End plate for a slim preamplifier box. It carries a sensor socket and a cable gland, and takes the tug of both cables. Datum: middle of the shell's end face, z up.
- The shell is 25 × 15 mm outside with 2 mm corners. M1.6 countersunk screws go into it at (±10.3, ±5.3), in corner blocks that reach 4 mm in from each outer side; the upper two are rounded to 1.8 mm.
- Inside, the walls stand at ±11 and ±6 mm. A circuit board, its top at z = −2.5, starts 2.5 mm in.
- The socket has an M7 × 0.5 thread 8 mm long and an 8 mm flange; the gland has M6 × 1, 5 mm long, 8 mm across flats. They sit at x = −5.3 and +5.3, z = 1.4.
- There is no room for a spanner or nuts inside.
- Bench use; 100 a year.

With no nuts, the fittings must screw into the plate itself. A 1.2 mm plate would give the M6 × 1 gland little more than one turn. A thicker plate all over would only lengthen the box, so I add the depth inside.

A rounded boss, 19.4 × 8.8 mm, stands 2.3 mm into the shell. Both threads are then 3.5 mm long: seven turns for the socket and three and a half for the gland, with thread locker. The boss leaves 0.9 mm of metal outside the M7 thread and stops 0.2 mm short of the board.

The boss also keeps the plate from shifting sideways or up, since its round ends pass the upper corner blocks with about 0.14 mm to spare. A 0.3 mm chamfer leads it in. The outline matches the shell, and four countersinks keep the screw heads flush. It is milled from 6061, as the step rules out cutting it from sheet.

The part in OpenSCAD (millimetres):

```openscad
// Connector plate. Socket and gland screw straight into it, with thread locker and without nuts.
//
// Drawn lying flat: the origin is the brief's datum, but the brief's z is y here, and z points out of the box.

$fn = 96;
eps = 0.01;

LEAD_IN = 0.3;
BOX_W = 25;
BOX_H = 15;
BOX_R = 2;
END_T = 1.2;
PORT_INSET = 2.2;
PORTS = [for (y = [-1, 1], z = [-1, 1]) [y * (BOX_W / 2 - PORT_INSET), z * (BOX_H / 2 - PORT_INSET)]];
BOX_SINK_D = 3.5;
BOX_CLEAR = 1.8;
SPIGOT_W = 8.8;  // pilots the connector plate in the shell, and gives its two threads their length
SPIGOT_L = 2.3;
FITTING_Y = 5.3;
FITTING_Z = 1.4;
SOCKET_THREAD = 7;
GLAND_THREAD = 6;


// 90 degree countersink, with its rim at z = 0.
module countersink_hole() {
    sink = (BOX_SINK_D - BOX_CLEAR) / 2;
    translate([0, 0, -END_T - eps])
        cylinder(h = END_T + 2 * eps, d = BOX_CLEAR);
    translate([0, 0, -sink])
        cylinder(h = sink + eps, r1 = BOX_CLEAR / 2, r2 = BOX_SINK_D / 2 + eps);
}

// Its outer face is z = END_T.
module end_plate() {
    difference() {
        linear_extrude(END_T)
            offset(r = BOX_R)
                square([BOX_W - 2 * BOX_R, BOX_H - 2 * BOX_R], center = true);
        for (p = PORTS)
            translate([p[0], p[1], END_T])
                countersink_hole();
    }
}

module spigot() {
    hull()
        for (side = [-1, 1])
            translate([side * FITTING_Y, FITTING_Z, -SPIGOT_L]) {
                cylinder(h = LEAD_IN, r1 = SPIGOT_W / 2 - LEAD_IN, r2 = SPIGOT_W / 2);
                translate([0, 0, LEAD_IN])
                    cylinder(h = SPIGOT_L - LEAD_IN + eps, d = SPIGOT_W);
            }
}

difference() {
    union() {
        spigot();
        end_plate();
    }
    for (fitting = [[-1, SOCKET_THREAD], [1, GLAND_THREAD]])
        translate([fitting[0] * FITTING_Y, FITTING_Z, -SPIGOT_L - eps])
            cylinder(h = SPIGOT_L + END_T + 2 * eps, d = fitting[1]);
}
```
